Design the key cap for a drone battery's power switch. It must not switch on by itself in a bag, must not fall out, and should need no fastener.

Measure depths inward from the battery's outer face. The cap sits in a round hole, 6.5 mm across at the face and slightly narrower inside. Behind the hole is a flat seat at 1.45 mm depth, 8.4 mm across. The switch's plunger, 3.5 mm in diameter, ends at 2.5 mm depth; it clicks after 0.25 mm at 3.2 N and springs back.

It shares the case with lithium cells, so the material has to be flame-retardant. The yearly number is 20,000.

Seat and plunger are 1.05 mm apart, and a flange trapped between them holds the key without any fastener. I make it 0.9 mm thick, which leaves 0.15 mm of play so the switch is never held half pressed. At 7.8 mm across it can't pass the hole.

The stem is 6 mm across, with about 0.25 mm of air round it at the face. The whole key is 1.85 mm high, so its top lies 0.5 mm below the surface: a flat object in a bag bridges the hole, while a fingertip still reaches in. The top edge has a 0.3 mm chamfer.

ABS V0 meets the flame requirement, and the piece is small and simple to injection mould. The tool parts under the flange, and the stem has 1° of draft. The switch's own spring returns it, so no other part is needed.

CAD program (CadQuery, mm):

```python
"""Power button. z = 0 is the flange's inner face, 2.35 mm deep in the battery, and z points outward.

Names that end in _Y are places along the aircraft, whose nose points to +y; HEAD_TAIL_Y is the battery's outer face.
"""

import math
import cadquery as cq

DRAFT = 1.0
HEAD_TAIL_Y = -58.6
BUTTON_D = 6
BUTTON_FLANGE_D = 7.8
BUTTON_PLAY = 0.15
BUTTON_SUNK = 0.5
SWITCH_H = 4.3
BATTERY_BOARD = dict(size=(-15, 15, 16, 42), z=50.2, t=1.6, screws=[(11.8, 28), (-11.8, 28)])  # upright: its y is the aircraft's z, its z the aircraft's -y


def tan(degrees):
    return math.tan(math.radians(degrees))


def cone(at, d, z0, z1, draft):
    """A round boss of diameter d at z0, narrowing toward z1 by the draft."""
    h = z1 - z0
    return cq.Solid.makeCone(d / 2, d / 2 - h * tan(draft), h, cq.Vector(*at, z0))


BOARD_BACK_Y = -BATTERY_BOARD["z"] - BATTERY_BOARD["t"]
BUTTON_Y = BOARD_BACK_Y - SWITCH_H - BUTTON_PLAY

length = BUTTON_Y - HEAD_TAIL_Y - BUTTON_SUNK
button = (
    cq.Workplane("XY")
    .circle(BUTTON_FLANGE_D / 2)
    .extrude(0.9)
    .union(cone((0, 0), BUTTON_D, 0.9, length, DRAFT))
    .faces(">Z")
    .edges()
    .chamfer(0.3)
)

result = button
```
